A feeding wagon hangs from two rail trolleys, by one threaded rod each. This part, one in each trolley, joins the trolley's two side plates and carries the rod's bearing. Datum: the middle of its top face, x across the rail.

- Side plates: inner faces at x = ±59 mm, each with clearance holes for two M12 bolts at y = ±23 mm, 15 mm below the datum.
- Bearing: a spherical thrust bearing, 62 mm outside, centred, with its underside 2 mm below the datum and its ball centre 36.5 mm above that underside.
- The M24 rod tilts 5° any way. A washer on it lies 32.5 mm below the datum.
- An 8 mm safety rope crosses the top at x = -45 mm and runs down both sides.
- Load: 12 kN down. Each plate lifts 6 kN, acting 32.5 mm inboard of its face.
- Damp barn air; 300 a year.

A block of C45 flat bar, 80 x 30 mm and sawn 118 mm long, fills the space between the plates with little machining.

The plates' offset lift makes 6 kN x 32.5 mm = 195 N m, which tries to open each joint at the top. Over the 15 mm from the bolts to the lower edge that is 13 kN, or 6.5 kN a bolt. Each M12 thread is 26 mm deep, over twice its diameter, which carries that easily.

The rod leans about the ball, 64.5 mm above the underside. At 5° its side reaches 17.7 mm from the middle, so the bore is 38 mm. A seat 62.2 mm wide and 2 mm deep centres the bearing.

The two top edges under the rope are milled to an 8 mm radius, which ends 0.9 mm short of the seat. The block is zinc-plated, with the threads and seat masked.

CAD program (CadQuery, mm):

```python
"""Yoke."""

import cadquery as cq

TROLLEY_X = 59
YOKE_W = 80
YOKE_H = 30
YOKE_BORE = 38
YOKE_ROUND = 8
YOKE_BOLT = 23
YOKE_THREAD = 26
THRUST = dict(bore=25, d=62, high=22.5, washer=16.5, sphere=34, centre=36.5, top=57.5)  # axial spherical plain bearing GE25-AW
THRUST_SEAT = 2
PITCH = {5: 0.8, 6: 1, 8: 1.25, 10: 1.5, 12: 1.75, 14: 2, 16: 2, 24: 3}
TAP_DRILL = {5: 4.2, 6: 5, 8: 6.8, 12: 10.2, 16: 14}

yoke = (
    cq.Workplane("XY", origin=(0, 0, -YOKE_H))
    .box(2 * TROLLEY_X, YOKE_W, YOKE_H, centered=(True, True, False))
    .faces(">Z")
    .edges("|X")
    .fillet(YOKE_ROUND)  # the sling lies over these edges
    .faces(">Z")
    .workplane(origin=(0, 0, 0))
    .cboreHole(YOKE_BORE, THRUST["d"] + 0.2, THRUST_SEAT)  # seat of the thrust bearing
)
for side in (">X", "<X"):
    yoke = (
        yoke.faces(side)
        .workplane(origin=(0, 0, -YOKE_H / 2))
        .pushPoints([(-YOKE_BOLT, 0), (YOKE_BOLT, 0)])
        .cboreHole(TAP_DRILL[12], 12, YOKE_THREAD, depth=YOKE_THREAD + 3 * PITCH[12])  # M12
    )

result = yoke
```
